The lifting frame of a cart-carrying vehicle has two cross plates, one near each end. This part runs lengthwise, joins the plates, and carries the screw points of the hood above. Datum: the middle of the vehicle.

- Plates: 10 mm steel, 120 mm wide along the vehicle, centred at ±300.5 mm; they rest on top of this part.
- Hood screws: M6, vertical, at ±460 mm, on the level of the plates' undersides. Each is backed by a 14 mm round threaded bush, 25 mm long, welded in.
- The part lies 222 mm from the centreline. The hood's inside corners have a 73.5 mm radius, centred at 425 mm along and 187 mm across.
- Loads: a hard stop pushes up to 785 N from one plate towards the other, shared by two such parts; the hood weighs about 13 kg.
- 400 a year.

Half of 785 N along the part is nothing for steel, so the threads and the plates' flat seats choose the section. Square tube of 25 × 25 × 3 mm gives flat faces to weld the plates to, and is exactly as deep as the bushes are long. The stress along it is 390 N on about 250 mm², 1.6 MPa.

It is sawn from S235 stock to 944 mm, with no shaping beyond two holes. These go through both walls at ±460 mm and are 14.25 mm wide, so a bush drops in and can be welded at top and bottom.

The ends stop 12 mm past the holes. That leaves about 5 mm of metal beyond each hole, and keeps the outer corner of the tube almost 7 mm inside the hood's rounded corner.

CAD program (CadQuery, mm):

```python
"""Lift rail."""

import cadquery as cq

CUP_AT = (460, 222)
TUBE = 25
TUBE_WALL = 3
LIFT_RAIL_L = 944
WELD_BUSH_HOLE = 14.25


def pair(x, y=0):
    return [(-x, y), (x, y)]


def square_tube(side, wall, length):
    """Along x, about its middle."""
    bore = side - 2 * wall
    outer = cq.Workplane("XY").box(length, side, side).edges("|X").fillet(1.5 * wall)
    inner = cq.Workplane("XY").box(length, bore, bore).edges("|X").fillet(0.5 * wall)
    return outer.cut(inner)


LIFT_RAIL_HOLES = pair(CUP_AT[0])

rail = (
    square_tube(TUBE, TUBE_WALL, LIFT_RAIL_L)
    .faces(">Z")
    .workplane(origin=(0, 0, 0))
    .pushPoints(LIFT_RAIL_HOLES)
    .hole(WELD_BUSH_HOLE)
)

result = rail
```
